Background: behind the hull of a flooded underwater vehicle, a swinging thruster is carried on two arms. A smooth cover must close the tail around them.

Requirements, from the cover's front plane on the hull's axis, x aft:

- In front it continues the hull: outside radius 119 mm about centres 13 mm above and below the axis. The tail's frame reaches 8.75 mm into it, with a radius of 114.7 mm about the same centres.
- The thruster's ring is a ball of 79 mm radius centred at x = 242 mm. It swings 15° each way and must not touch.
- The arms' outer faces lie 98 mm to each side as far as x = 142 mm, then close in to 75 mm at x = 210 mm. They have M5 threads at x = 128 mm, 13 mm above and below the axis.
- A carrying handle stands on top, on a flat 131 mm above the axis. Its M8 bolt at x = 41 mm goes into a metal bar inside, and lifts with 1,000 N.
- It must drain. 25 a year.

This shape goes from a flat-sided oval to a near circle, which would need a costly mould for 25 pieces. I print it in ASA, standing on its wide front edge, then sand and paint it.

The wall is 4 mm. After 82 mm of straight section it tapers, at up to about 15° at the sides and 20° above and below, to a mouth of 82 mm radius at x = 256 mm. The mouth is bored to 80 mm radius, which leaves a little over 1 mm round the ball and thins the rim to about 2 mm.

Four bosses reach in to the arms, 0.3 mm short of them, so that the screws don't bend the skin. The heads sink into 12 mm wells. The handle's bolt squeezes the top wall, 3 mm thick at the flat, against the bar; whether it bears the 1,000 N must be tested. A 12 mm hole in the keel drains it.

The model, in build123d:

```python
"""Tail fairing.

The solid's x runs aft from its own front plane. The named stations, such as ARCH_X, count from the hull's front end; FAIRING_FROM is taken off them.
"""

import math
from typing import NamedTuple
from build123d import *

HULL_R, FLANK, WALL, HULL_L = 119, 13, 4, 1857  # two half rounds, FLANK above and below the axis
GAP, SLIDE_FIT = 1, 0.3  # between the hull and this cover; between its bosses and the arms
ARCH_X = 1793
ARCH_W = 24
ARCH_SEAT = 131
ARCH_BOLT = 106
FAIRING_FROM, TAPER_FROM, FAIRING_TO = HULL_L + GAP, 1940, 2114
TAPER_R, TAPER_ANGLE, MOUTH_R, MOUTH_BORE_R = 207, 20, 82, 80
FAIRING_SCREW_X, FAIRING_SCREW_Z, FAIRING_DRAIN_X, FAIRING_HOLE_D = 1986, 13, 1899, 12
ARM_OUT = 98
BOSS_FLOOR = 4
CLEAR = {2: 2.4, 3: 3.4, 4: 4.5, 5: 5.5, 6: 6.6, 8: 9}  # ISO 273 medium
COUNTERBORE = {3: 6.5, 4: 8, 5: 10, 6: 11, 8: 15}  # DIN 974
POINT = 0.18  # height of a 140 degree drill point, over its diameter
BASE = (Align.CENTER, Align.CENTER, Align.MIN)


class Holes(NamedTuple):
    """Like holes. Each spot lies on the face where the hole starts, or where a head bears, with +Z pointing out."""

    spots: list
    d: float
    depth: float
    pitch: float = 0
    blind: bool = False
    sink: float = 0
    counter: tuple = ()  # diameter, and height above the spot
    reamed: bool = False

    @property
    def drill_d(self):
        return round(self.d - self.pitch + 0.001, 1) if self.pitch else self.d

    @property
    def drill_depth(self):
        return self.depth + 2 * self.pitch * self.blind


def clear(spots, m, depth, sunk=False, counter=0):
    return Holes(spots, CLEAR[m], depth, sink=round(2.24 * m, 2) * sunk, counter=(COUNTERBORE[m], counter) if counter else ())


def turned(points):
    """The half section through (radius, z) corners; a third number bends the way to that corner to this radius."""
    with BuildSketch(Plane.XZ) as half:
        with BuildLine():
            for a, b in zip(points, [*points[1:], points[0]]):
                if len(b) > 2:
                    RadiusArc(a[:2], b[:2], b[2])
                elif math.dist(a[:2], b) > 1e-6:
                    Line(a[:2], b)
        make_face()
    return half.sketch


def drill(table):
    """Takes the holes of a table out of the piece that is being built."""
    for h in table:
        r, top = h.d / 2, max(h.sink, h.counter[0] if h.counter else 0, h.d) / 2
        mouth = [(top, h.counter[1] if h.counter else 0.3), (top, 0), (r, r - top if h.sink else 0)]
        foot = [(h.drill_d / 2, -h.depth), (h.drill_d / 2, -h.drill_depth), (0, -h.drill_depth - POINT * h.drill_d)] if h.blind else [(0, -h.depth)]
        with BuildPart(mode=Mode.PRIVATE) as bit:
            revolve(turned([(0, mouth[0][1]), *mouth, (r, -h.depth), *foot]), Axis.Z)
        with Locations(*h.spots):
            add(bit.part, rotation=(0, 0, 37), mode=Mode.SUBTRACT)


AFT = Rot(0, 90, 0)
STARBOARD = Rot(-90, 0, 0)
PORT = Rot(90, 0, 0)


def on_skin(x, angle, r=HULL_R):
    """A place on the hull's section, so many degrees from the top toward starboard, with +Z pointing out."""
    return Pos(x, 0, math.copysign(FLANK, 90 - abs(angle))) * Rot(-angle, 0, 0) * Pos(0, 0, r)


def lowered(spots, by):
    return [s * Pos(0, 0, -by) for s in spots]


def section(r, x=0, flank=FLANK):
    """The hull's section at that radius."""
    with BuildSketch(Plane.YZ.offset(x)) as s:
        SlotOverall(2 * (r + flank), 2 * r, rotation=90)
    return s.sketch


ARCH_SPOTS = [Pos(ARCH_X + s * ARCH_BOLT, 0, ARCH_SEAT) for s in (-1, 1)]


def arch_seats():
    """Flats under the feet of the tail handle."""
    with BuildSketch(Plane.XY.offset(ARCH_SEAT)) as s:
        with Locations((ARCH_X, 0)), GridLocations(2 * ARCH_BOLT - 6, 0, 2, 1):
            Rectangle(42, 2 * ARCH_W)
    return s.sketch


def fairing_section(x, inset=0):
    """The tail's taper: an arc that runs into a cone, while the flanks close up."""
    def drop(run):
        arc = min(run, TAPER_R * math.sin(math.radians(TAPER_ANGLE)))
        return TAPER_R - math.sqrt(TAPER_R**2 - arc**2) + (run - arc) * math.tan(math.radians(TAPER_ANGLE))

    share = drop(max(x - TAPER_FROM, 0)) / drop(FAIRING_TO - TAPER_FROM)
    return section(HULL_R + (MOUTH_R - HULL_R) * share - inset, x - FAIRING_FROM, FLANK + (0.5 - FLANK) * share)


FAIRING_SPOTS = [Pos(FAIRING_SCREW_X - FAIRING_FROM, s * (ARM_OUT + BOSS_FLOOR + SLIDE_FIT), t * FAIRING_SCREW_Z) * way for s, way in ((1, STARBOARD), (-1, PORT)) for t in (-1, 1)]
FAIRING_HOLES = [
    Holes(FAIRING_SPOTS, CLEAR[5], BOSS_FLOOR + 1, counter=(FAIRING_HOLE_D, 20)),
    clear([Pos(-FAIRING_FROM, 0, 0) * ARCH_SPOTS[1]], 8, WALL + 1),
    Holes([on_skin(FAIRING_DRAIN_X - FAIRING_FROM, 180)], FAIRING_HOLE_D, WALL + 1),
]

stations = [TAPER_FROM + (FAIRING_TO - TAPER_FROM) * k / 12 for k in range(13)]
with BuildPart() as room:
    extrude(fairing_section(FAIRING_FROM, WALL), TAPER_FROM - FAIRING_FROM)
    loft([fairing_section(x, WALL) for x in stations])
    with Locations(*lowered(FAIRING_SPOTS, BOSS_FLOOR)):
        Cylinder(FAIRING_HOLE_D / 2 + 3, HULL_R - ARM_OUT, align=BASE, mode=Mode.SUBTRACT)
with BuildPart() as p:
    extrude(fairing_section(FAIRING_FROM), TAPER_FROM - FAIRING_FROM)
    loft([fairing_section(x) for x in stations])
    add(room.part, mode=Mode.SUBTRACT)
    with Locations(AFT):
        Cylinder(MOUTH_BORE_R, HULL_L, align=BASE, mode=Mode.SUBTRACT)
    extrude(arch_seats().moved(Pos(-FAIRING_FROM, 0, 0)), WALL, mode=Mode.SUBTRACT)
    drill(FAIRING_HOLES)

result = p.part
```
